- Upper cover of a small indoor toy quadcopter that gets dropped.
- Measure from the middle of its crosswise axle: x along the axle, nose toward -y, z up.
- Lower shell: they meet on a plane through z -2.6 at y 0, which falls 2.5° toward the nose. Its half outline there runs (0, -17.9), (6.8, -16.8), (12.4, -13.4), (12.7, -6), (11.6, -1), (11, 12).
- Three 1.4 × 5 mm screws come up through 1.1 mm lugs at (0, -16) and (±7.8, 16).
- Four frame arms, 2.8 mm wide, leave at 45° with their tops at z -1; the cover holds them down.
- Axle collars, 3 mm round, leave along x.
- Board: 18 mm wide, top at z 2.7, wires up to z 5.3. Behind y 12.9 it is 9.4 mm wide and runs out through the tail to y 16.8, with the switch's case on it up to z 4.1.
- Plug and switch lever need access at the tail, within x ±3.5 and up to z 3.8.
- Propellers sweep above z 10.9.
- 200,000 a year.

The cover needs a good visible surface, toughness and threads for small screws, so it is moulded in ABS with a basic wall of 1 mm. The walls have 1° of draft.

The roof rises to about 8.6 mm at the raised spine, over 2 mm under the propellers. The 3.3 mm axle slots and the 9.8 mm tail opening run out at the seam, as do the notches that bear on the arms. None of them needs a slide.

Three bosses with 1.1 mm pilot holes take the screws, which reach 3.9 mm above the lugs. The holes run on up toward the roof, and a web ties each boss to the nearest wall.

The top panel stands 0.3 mm proud, and a pocket underneath keeps its wall even. A 0.4 mm dimple in the spine sinks the gate's scar. Slanted slots, tail windows, nose ribs and four small fins complete the outside.

The part in CadQuery (millimetres):

```python
"""Canopy."""

import math
import cadquery as cq

DRAFT = 1
SLIGHT_DRAFT = 0.55
PLAY = 0.15  # beside the arms and the axle collars
MOTOR_PITCH = 40.5
MOTOR_REACH = MOTOR_PITCH / math.sqrt(2)
DECK_HALF = 9.2
ARM_W = 2.8
ARM_TOP = -1
COLLAR_D = 3
BOSS_D = 2.9
PILOT_D = 1.1
SCREW_D = 1.4
WALL = 1
SEAM_Z, SEAM_SLOPE = -2.6, 2.5
SEAM = cq.Plane.XY((0, 0, SEAM_Z)).rotated((SEAM_SLOPE, 0, 0))
SIDE = [(0, -17.9), (6.8, -16.8), (12.4, -13.4), (12.7, -6), (11.6, -1), (11, 12)]  # half the plan, from the nose
CANOPY_TAIL = [(12.1, 20), (3.5, 16.5)]
CORNER_R, CANOPY_FOOT, CANOPY_ABOVE, CANOPY_ROUND = 1.4, -4.5, 9, 0.6
ROOF_ROWS = [(-19, 2.8, 8.2, 1.7, 0), (-15, 5.7, 8.2, 4.7, 2.3), (-11, 7.2, 8.4, 6.5, 3.7), (-7, 7.8, 8.7, 7, 3.6), (-3, 8, 9.2, 6.8, 3.1), (1, 7.9, 9.3, 6.5, 2.7),
             (5, 7.5, 9.3, 6.2, 2.4), (9, 6.9, 9.4, 5.9, 2.3), (13, 6.1, 9.5, 5.4, 2.4), (17, 5.2, 9.3, 4.9, 3), (21, 4.3, 9, 4.1, 3.2)]
EAVE_X, SHOULDER_BULGE, CREASE_R = 13.4, 0.2, 3
RELIEF = 0.3
PANEL = [(0, -13.6), (4.7, -11.8), (7.1, -2), (8.8, -0.4), (8.8, 17), (3.5, 15.4)]
PANEL_POCKET = [(0, -10), (3.4, -9), (5.4, -1), (7, 0.6), (7, 9.4), (3.4, 9.4), (3.4, 14.8)]  # keeps the wall even
SPINE = [(0, -3.6), (2.4, 3), (2.4, 14.4)]
CHEEK = [(6.6, -15.9), (8.6, -11.8), (9.6, -6), (9.9, 0.7), (10.6, 1.3), (10.2, 13), (9.9, 13), (9.8, 1.6), (6.5, -1.5), (4.3, -11.6)]  # a low terrace that runs out in a strake
DIMPLE_Y, DIMPLE_D, DIMPLE_DEPTH = 0.6, 2, 0.4  # sinks the gate's scar in the spine
CHEVRONS, CHEVRON_W, CHEVRON_SWEEP = [(-14.7, 5), (-15.8, 5.5), (-16.9, 6)], 0.6, 21  # y of the point and half the span; ribs on the nose
EYE_SLOT = [(1.6, -8.6), (3.1, -8.2), (4.2, -3.6), (6.1, 0.2), (6.2, 3), (3, -2.4)]
TAIL_WINDOW = [(4.6, 10.1), (7.4, 10.1), (8, 12.6), (5.3, 12.6)]
FINS, FIN_W, FIN_L, FIN_H = [(2.4, 14.2, 7.2), (10.5, 17, 6.2)], 1.3, 3.8, 2.2  # x, y and height of the tip
AXLE_SLOT_W, AXLE_SLOT_TOP = COLLAR_D + 2 * PLAY, 3
TAIL_OPENING_W, TAIL_OPENING_TOP = 9.8, 4.2
NOSE_SCREW = (0, -16)
TAIL_SCREWS = [(-7.8, 16), (7.8, 16)]
SHELL_SCREWS = [NOSE_SCREW, *TAIL_SCREWS]
SHELL_BOSS_D, SHELL_PILOT_DEPTHS = 3.1, (7.2, 6.3, 6.3)  # cored up to the roof
NOTCH_FROM, NOTCHES = 9.7, [(-10.9, 3), (10.5, 5.3)]  # y and length; the side walls end square at the arms
BELLY_Z = -12.5
FAR = 60


def tan(degrees):
    return math.tan(math.radians(degrees))


def mirrored(half):
    """The whole outline from its +x half."""
    return [*half, *((-x, y) for x, y in half[::-1] if x)]


def both_sides(outline):
    return [outline, [(-x, y) for x, y in outline[::-1]]]


def inset(outline, by):
    """An anticlockwise outline with every side moved inward."""
    corners = [cq.Vector(*p) for p in outline]
    normals = [cq.Vector(0, 0, 1).cross(b - a).normalized() for a, b in zip(corners, corners[1:] + corners[:1])]
    moved = [p + (m + n) * (by / (1 + m.dot(n))) for p, m, n in zip(corners, normals[-1:] + normals, normals)]
    return [(p.x, p.y) for p in moved]


def seam_height(y):
    return SEAM_Z + y * tan(SEAM_SLOPE)


def prism(outline, bottom, top):
    return cq.Workplane("XY", origin=(0, 0, bottom)).polyline(outline).close().extrude(top - bottom)


def roof(lift):
    """All that lies under the canopy's top skin, grown by lift."""
    sections = []
    for k, (y, crown, crease_x, crease_z, eave) in enumerate(ROOF_ROWS):
        before, after = ROOF_ROWS[max(k - 1, 0)], ROOF_ROWS[min(k + 1, len(ROOF_ROWS) - 1)]
        rise = lift * math.hypot(1, (after[1] - before[1]) / (after[0] - before[0]))
        crease, edge = (crease_x + 0.4 * lift, crease_z + rise), (EAVE_X, eave + 1.5 * rise)
        bulge = ((crease[0] + edge[0]) / 2, (crease[1] + edge[1]) / 2 + SHOULDER_BULGE)
        left = [(-x, z) for x, z in (crease, bulge, edge)]
        outline = (
            cq.Workplane("XZ", origin=(0, y, 0))
            .moveTo(*left[0])
            .threePointArc((0, crown + rise), crease)
            .threePointArc(bulge, edge)
            .lineTo(EAVE_X, BELLY_Z)
            .lineTo(-EAVE_X, BELLY_Z)
            .lineTo(*left[2])
            .threePointArc(left[1], left[0])
            .close()
        )
        section = cq.Face.makeFromWires(outline.val())
        creases = sorted(section.Vertices(), key=lambda v: v.Z)[-2:]
        sections.append(section.fillet2D(CREASE_R + lift, creases).outerWire())
    return cq.Workplane(obj=cq.Solid.makeLoft(sections))


def under_roof(outline, lift):
    return prism(outline, 0, FAR).intersect(roof(lift))


def canopy_body(depth):
    """The canopy's plain form, depth under its skin."""
    plans = []
    for z in (CANOPY_FOOT, CANOPY_ABOVE):
        outline = inset(mirrored(SIDE + CANOPY_TAIL), depth + (z - SEAM_Z) * tan(DRAFT))
        plan = cq.Face.makeFromWires(cq.Wire.makePolygon([cq.Vector(x, y, z) for x, y in outline], close=True))
        plans.append(plan.fillet2D(CORNER_R - depth / 2, plan.Vertices()).outerWire())
    return cq.Workplane(obj=cq.Solid.makeLoft(plans, True)).intersect(roof(-depth))


def arm_notches():
    """The room of the four arms where they cross the seam, run out downward."""
    notches = (
        cq.Workplane("XY", origin=(0, 0, ARM_TOP))
        .polarArray(MOTOR_REACH - 11, 45, 360, 4)
        .rect(9, ARM_W + 2 * PLAY)
        .extrude(-6)
    )
    for y, length in NOTCHES:
        notches = notches.pushPoints([(-NOTCH_FROM - 2, y), (NOTCH_FROM + 2, y)]).rect(4, length).extrude(-6)
    return notches


def drafted_opening(width, top):
    """An upright outline from the canopy's foot, narrower toward its top."""
    low, high = width / 2, width / 2 - (top - CANOPY_FOOT) * tan(DRAFT)
    return [(-low, CANOPY_FOOT), (low, CANOPY_FOOT), (high, top), (-high, top)]


def canopy_openings():
    """Axle slots and the tail opening, which run out at the seam."""
    slots = (
        cq.Workplane("YZ", origin=(DECK_HALF, 0, 0))
        .polyline(drafted_opening(AXLE_SLOT_W + 0.15, AXLE_SLOT_TOP))
        .close()
        .extrude(5)
        .edges("|X")
        .edges(">Z")
        .fillet(1)
        .mirror("YZ", union=True)
    )
    tail = (
        cq.Workplane("XZ", origin=(0, 14, 0))
        .polyline(drafted_opening(TAIL_OPENING_W + 0.3, TAIL_OPENING_TOP))
        .close()
        .extrude(-5)
    )
    return slots.union(tail)


def dimple_floor():
    crown = min(ROOF_ROWS, key=lambda row: abs(row[0] - DIMPLE_Y))[1]
    return cq.Vector(0, DIMPLE_Y, crown + 2 * RELIEF - DIMPLE_DEPTH)


canopy = (
    canopy_body(0)
    .faces()
    .filter(lambda f: abs(f.normalAt().z) < 0.05)
    .edges()
    .filter(lambda e: min(v.Z for v in e.Vertices()) > 0)
    .fillet(CANOPY_ROUND)
)
canopy = canopy.union(under_roof(mirrored(PANEL), RELIEF))
canopy = canopy.union(under_roof(mirrored(SPINE), 2 * RELIEF))
for cheek in both_sides(CHEEK):
    canopy = canopy.union(under_roof(cheek, RELIEF / 2))
for y, half in CHEVRONS:
    end = y + half * tan(CHEVRON_SWEEP)
    canopy = canopy.union(under_roof(mirrored([(0, y), (half, end), (half, end + CHEVRON_W), (0, y + CHEVRON_W)]), RELIEF))
for x, y, tip in FINS:
    for side in (-1, 1):
        rings = [
            cq.Wire.makeEllipse(
                FIN_W / 2 * math.sqrt(size),
                FIN_L / 2 * size,
                cq.Vector(side * x, y + (1 - size) * FIN_L / 4, tip - drop),
                cq.Vector(0, 0, 1),
                cq.Vector(1, 0, 0),
            )
            for drop, size in ((FIN_H, 1), (FIN_H / 2, 0.8), (0.3, 0.5), (0, 0.25))
        ]
        canopy = canopy.union(cq.Workplane(obj=cq.Solid.makeLoft(rings, True)))
canopy = canopy.cut(cq.Solid.makeCone(DIMPLE_D / 2 - DIMPLE_DEPTH, DIMPLE_D / 2 + DIMPLE_DEPTH, 2 * DIMPLE_DEPTH, dimple_floor()))
canopy = canopy.cut(canopy_body(WALL))
canopy = canopy.cut(under_roof(mirrored(PANEL_POCKET), RELIEF - WALL))

# Screw bosses, each tied to the nearest wall
bosses = (
    cq.Workplane("XY", origin=(0, 0, CANOPY_FOOT))
    .pushPoints(SHELL_SCREWS)
    .circle(SHELL_BOSS_D / 2)
    .extrude(CANOPY_ABOVE - CANOPY_FOOT, taper=-SLIGHT_DRAFT)
    .pushPoints([(x, y + math.copysign(BOSS_D / 2, y)) for x, y in SHELL_SCREWS])
    .rect(1.6, BOSS_D)
    .extrude(CANOPY_ABOVE - CANOPY_FOOT, taper=-SLIGHT_DRAFT)
    .intersect(canopy_body(WALL / 2))
)
canopy = canopy.union(bosses)
for (x, y), depth in zip(SHELL_SCREWS, SHELL_PILOT_DEPTHS):
    foot = cq.Vector(x, y, seam_height(y) - 0.2)
    canopy = canopy.cut(cq.Solid.makeCone(PILOT_D / 2 + 0.02, PILOT_D / 2 + 0.02 - depth * tan(SLIGHT_DRAFT), depth, foot))
    canopy = canopy.cut(cq.Solid.makeCone(SCREW_D / 2 + 0.1, PILOT_D / 2, 0.5, foot))
for window in both_sides(EYE_SLOT) + both_sides(TAIL_WINDOW):
    canopy = canopy.cut(prism(window, 0, FAR))
canopy = canopy.cut(canopy_openings())
canopy = canopy.cut(arm_notches())
canopy = canopy.intersect(cq.Workplane(SEAM).rect(FAR, FAR).extrude(FAR))

result = canopy
```
